The return pulley of a belt drive turns on a fixed axle, needed 400 times a year, which has to carry a belt pull of up to 2,450 N. Measured from the pulley's middle, two bearings of 15 mm bore, 11 mm width and 21.4 mm inner-ring diameter have their outer faces at ±17 mm, and two support plates with 15 mm bores stand from ±39 to ±51 mm. Loose spacers, 21.9 mm long, fill the gaps between bearings and plates, nothing may stick out past the plates, and the machine stands indoors in dry air.

Each bearing passes 1,225 N to the axle at 11.5 mm from the middle, and each plate supports it at about 45 mm. The moment is 1,225 x 33.5 = 41 N m, which gives 41,000 / (π x 15³ / 32) = 124 MPa at the 15 mm seats. C45 carries that. Friction in the plates holds the axle against the bearings' small drag, so the stress does not reverse with every revolution.

It is turned from bar and the seats are ground. A 20 mm collar, 12 mm wide, sits between the bearings and sets their distance; it stays below the 21.4 mm inner rings, so it cannot rub on the seals.

Outside the seats the diameter falls to 14.98 mm, so bearings, spacers and plates slide on easily. The 101 mm length leaves each end 0.5 mm inside the plate's outer face. Zinc protects the visible ends, with the fits masked.

The model, in build123d:

```python
"""Idler axle."""

from build123d import *

FIT = 0.02  # taken off the diameter outside the bearing seats
PULLEY_W = 34
SHAFT_D = 15
AXLE_L, AXLE_COLLAR = 101, 20
B6202 = (15, 35, 11, 21.4)


def outline(points, plane=Plane.XY):
    with BuildSketch(plane) as sketch:
        Polygon(*points, align=None)
    return sketch.sketch


def half_section(points):
    """Radius and height of a round piece about Z."""
    return outline(points, Plane.XZ)


def idler_axle_profile():
    r, end, collar = SHAFT_D / 2, SHAFT_D / 2 - FIT / 2, PULLEY_W / 2 - B6202[2]
    half = [(AXLE_COLLAR / 2, collar), (r, collar), (r, PULLEY_W / 2), (end, PULLEY_W / 2 + 1), (end, AXLE_L / 2 - 0.8), (end - 0.8, AXLE_L / 2), (0, AXLE_L / 2)]
    return [(x, -z) for x, z in half[::-1]] + half


with BuildPart() as axle:
    revolve(half_section(idler_axle_profile()), Axis.Z)

result = axle.part
```
